This part joins the shin tube of a prosthetic leg to the foot. Heights are from the face that the foot's coupling stands on.

- Below: a standard pyramid on a 36 mm base, with a dome of 28 mm radius that is 3.3 mm high at its rim. Four faces flare upward at 14 degrees, from 13.4 mm across at 7 mm to 18.4 mm across at the top, 17 mm high; the corners between them are rounded to 21 mm across. The fitter sets and locks any tilt up to 7 degrees each way.
- Above: a tube of 34 ±0.05 mm, wall 2 mm, its end at 20 mm. It must come out for a change of length.
- Loads: 1,226 N down, 145 N m bending, 30 N m twist.
- Room: 23 mm radius round the axis, and 31 mm toward the heel; top no higher than 65 mm.
- Sweat and damp; -20 to 60 °C.
- Yearly need: 3,000.

Set screws press on the pyramid's small faces, so I want hard threads and a hard dome seat: 42CrMo4, quenched and tempered to 34 HRC and nickel-plated. The square pocket suits investment casting; bore, seat, slit and threads are then cut.

Four M8 set screws stand square to the 14 degree faces. The pocket is 27.6 mm square, which leaves the pyramid room to tilt.

The tube sits 38.5 mm deep in a 34.1 mm bore. The sleeve round it is 37.6 mm outside; at 145 N m its full ring bears 145,000 / 1,690 = 86 MPa. A 3 mm slit runs down to a 4 mm hole that ends it softly. One M5 bolt in a lug, 12 mm high, closes it. At 5 N m it pulls about 5 kN, which gives 2π x 0.15 x 5 kN x 17 mm = 80 N m of grip, less what bending the sleeve takes. The twist is 30. The lug points to the heel, where the room is.

The model, in CadQuery:

```python
"""Tube adapter."""

import math
import cadquery as cq

SLIT = 3
PYRAMID_D = 36
PYRAMID_NECK_Z = 7
PYRAMID_NECK = 13.4
PYRAMID_SLOPE = 14
PYRAMID_RIM = 3.3
DOME_R = 28
DOME_Z = PYRAMID_RIM - math.sqrt(DOME_R ** 2 - PYRAMID_D ** 2 / 4)
RECEIVER_Z, RECEIVER_POCKET, RECEIVER_CORNER, RECEIVER_ROOF = 3.4, 27.6, 7, 20  # room for 7 degrees each way
SET_SCREW_Z = 13
TUBE_BORE = 34.1
ADAPTER_TOP, ADAPTER_D, ADAPTER_SLEEVE, ADAPTER_STOP = 58.5, 42, 37.6, RECEIVER_ROOF  # tube adapter
ADAPTER_COLLAR, ADAPTER_BOLT_X, ADAPTER_LUG_H, ADAPTER_SLIT_Z, LUG_Y = 41, 23.5, 12, 30, 6
CLAMP_LUG_Y = -10


def rod(start, along, d, length):
    return cq.Workplane(cq.Plane(origin=start, normal=along)).circle(d / 2).extrude(length)


def turned(points):
    """Revolves a half section of (radius, z) about z."""
    return cq.Workplane("XZ").polyline(points).close().revolve(360, (0, 0, 0), (0, 1, 0))


def receiver(body, roof):
    """Cuts the seat, pocket and four M8 threads that take a prosthetic pyramid."""
    seat = cq.Workplane(origin=(0, 0, DOME_Z)).sphere(DOME_R)
    pocket = (
        cq.Workplane(origin=(0, 0, roof))
        .rect(RECEIVER_POCKET, RECEIVER_POCKET)
        .extrude(-60)
        .edges("|Z")
        .fillet(RECEIVER_CORNER)
    )
    body = body.cut(seat).cut(pocket)

    # each set screw is square to a face of the pyramid
    slope = math.radians(PYRAMID_SLOPE)
    r = PYRAMID_NECK / 2 + (SET_SCREW_Z - PYRAMID_NECK_Z) * math.tan(slope)
    screw = rod((r, 0, SET_SCREW_Z), (math.cos(slope), 0, -math.sin(slope)), 8, 20)
    for angle in (0, 90, 180, 270):
        body = body.cut(screw.rotate((0, 0, 0), (0, 0, 1), angle))
    return body


def collar(d, bolt_x, z, height):
    """A clamp: a ring's outside with the lug for its bolts."""
    lug = (
        cq.Workplane(origin=(bolt_x / 2, (CLAMP_LUG_Y + LUG_Y) / 2, z))
        .rect(bolt_x + 9, LUG_Y - CLAMP_LUG_Y)
        .extrude(height)
        .edges("|Z")
        .fillet(1)
    )
    return (
        cq.Workplane(origin=(0, 0, z))
        .circle(d / 2)
        .extrude(height)
        .union(lug)
        .edges("|Z")
        .filter(lambda e: e.Center().x > 0 and abs(math.hypot(e.Center().x, e.Center().y) - d / 2) < 0.01)
        .fillet(5.2)
    )


def tube_adapter_outside():
    base, sleeve = ADAPTER_D / 2, ADAPTER_SLEEVE / 2
    lug_z = ADAPTER_TOP - ADAPTER_LUG_H
    shoulder = cq.selectors.BoxSelector((-1, -1, ADAPTER_STOP - 3), (1, 1, ADAPTER_STOP + 5))
    return (
        turned([
            (0, RECEIVER_Z),
            (base, RECEIVER_Z),
            (base, ADAPTER_STOP - 2),
            (sleeve, ADAPTER_STOP + 4),
            (sleeve, lug_z),
            (0, lug_z),
        ])
        .edges(shoulder)
        .fillet(3)
        .faces("<Z")
        .edges()
        .fillet(1)
        .union(collar(ADAPTER_COLLAR, ADAPTER_BOLT_X, lug_z, ADAPTER_LUG_H))
    )


def pinch_bolt(body, x, z):
    return (
        body.cut(rod((x, LUG_Y, z), (0, 1, 0), 9, 12))
        .cut(rod((x, LUG_Y, z), (0, -1, 0), 5.5, LUG_Y))
        .cut(rod((x, 0, z), (0, -1, 0), 5, 16))
    )


bore = turned([
    (0, ADAPTER_STOP),
    (TUBE_BORE / 2, ADAPTER_STOP),
    (TUBE_BORE / 2, ADAPTER_TOP - 0.5),
    (TUBE_BORE / 2 + 0.5, ADAPTER_TOP),
    (0, ADAPTER_TOP),
])
slit = cq.Workplane(origin=(0, 0, ADAPTER_SLIT_Z)).box(
    30, SLIT, ADAPTER_TOP - ADAPTER_SLIT_Z, centered=(False, True, False)
)

adapter = receiver(tube_adapter_outside(), ADAPTER_STOP)
adapter = adapter.cut(bore).cut(slit).cut(rod((0, 0, ADAPTER_SLIT_Z), (1, 0, 0), SLIT + 1, 30))
adapter = pinch_bolt(adapter, ADAPTER_BOLT_X, ADAPTER_TOP - ADAPTER_LUG_H / 2)

result = adapter
```
